A small brushed motor drives each rotor of a toy quadcopter through one pair of spur gears. This is the driving gear.

- Datum: the motor's face, with z along its shaft, away from the motor.
- Shaft: 1.5 mm, knurled, ending at z = 8.2. It runs 60 to 70 K above the air.
- Mating wheel: acetal, 84 teeth, module 0.4, 20 degrees, 34.06 mm over the tips and 32.26 mm at the roots. Centres 19.2 mm apart, ratio 7.
- The wheel's teeth lie between z = 5.3 and 7.8, and can shift 0.4 mm towards the motor.
- Torque 2.2 mN m continuous, 3.5 mN m peak, at up to 31,500 rpm.
- It passes through a 7.4 mm hole with the motor, and must stay clear of a deck at z = 4.1.
- Needed: 200,000 a year.

A ratio of 7 to 84 teeth means 12 teeth here. So few would be undercut at 20 degrees, so the profile is shifted outward by 0.35 of the module; 0.30 is the least that avoids it. The tips come to 5.9 mm across, which passes the 7.4 mm hole, and clear the wheel's roots by 0.13 mm.

I make it in brass. A plastic pinion would relax its grip on a hot shaft, and brass runs well against acetal. The blank is turned and drilled from bar, then hobbed on its bore. The bore is 1.45 mm, a press fit on the 1.5 mm knurl, with a chamfer at the end that goes on first. About 1.3 mm of metal remains under the teeth.

A face of 3.5 mm, pressed flush with the shaft's end, covers the wheel's 2.5 mm at both ends of its shift.

The part in CadQuery (millimetres):

```python
"""Pinion. Here z = 0 is the end flush with the shaft's, 8.2 from the motor's face, and z runs toward the motor."""

import math
import cadquery as cq

LEAD_IN = 0.3
MODULE = 0.4
PRESSURE_ANGLE = 20
PINION_TEETH = 12
PINION_SHIFT = 0.35
PINION_BACKLASH = 0.03
PINION_FACE, PINION_BORE = 3.5, 1.45


def gear_outline(teeth, shift, backlash, first):
    """Involute teeth; the first stands at that share of a pitch from +x."""
    pitch, alpha = MODULE * teeth / 2, math.radians(PRESSURE_ANGLE)
    base, tip, root = pitch * math.cos(alpha), pitch + MODULE * (1 + shift), pitch - MODULE * (1.25 - shift)
    involute = lambda angle: math.tan(angle) - angle
    at_pitch = (MODULE * (math.pi / 2 + 2 * shift * math.tan(alpha)) - backlash) / (2 * pitch)
    half = lambda r: at_pitch + involute(alpha) - involute(math.acos(min(base / r, 1)))
    middle = (root + tip) / 2

    def place(k, r, side):
        a = (k + first) * math.tau / teeth + side * half(r)
        return r * math.cos(a), r * math.sin(a)

    outline = cq.Workplane("XY").moveTo(*place(0, root, -1))
    for k in range(teeth):
        outline = (
            outline.threePointArc(place(k, middle, -1), place(k, tip, -1))
            .threePointArc(place(k, tip, 0), place(k, tip, 1))
            .threePointArc(place(k, middle, 1), place(k, root, 1))
            .threePointArc(place(k + 0.5, root, 0), place(k + 1, root, -1))
        )
    return outline.close()


def make_pinion():
    bore = (
        cq.Workplane("XZ")
        .polyline([
            (0, 0),
            (PINION_BORE / 2, 0),
            (PINION_BORE / 2, PINION_FACE - LEAD_IN),
            (PINION_BORE / 2 + LEAD_IN, PINION_FACE),
            (0, PINION_FACE),
        ])
        .close()
        .revolve(360, (0, 0, 0), (0, 1, 0))
    )
    return gear_outline(PINION_TEETH, PINION_SHIFT, PINION_BACKLASH, 0).extrude(PINION_FACE).cut(bore)


result = make_pinion()
```
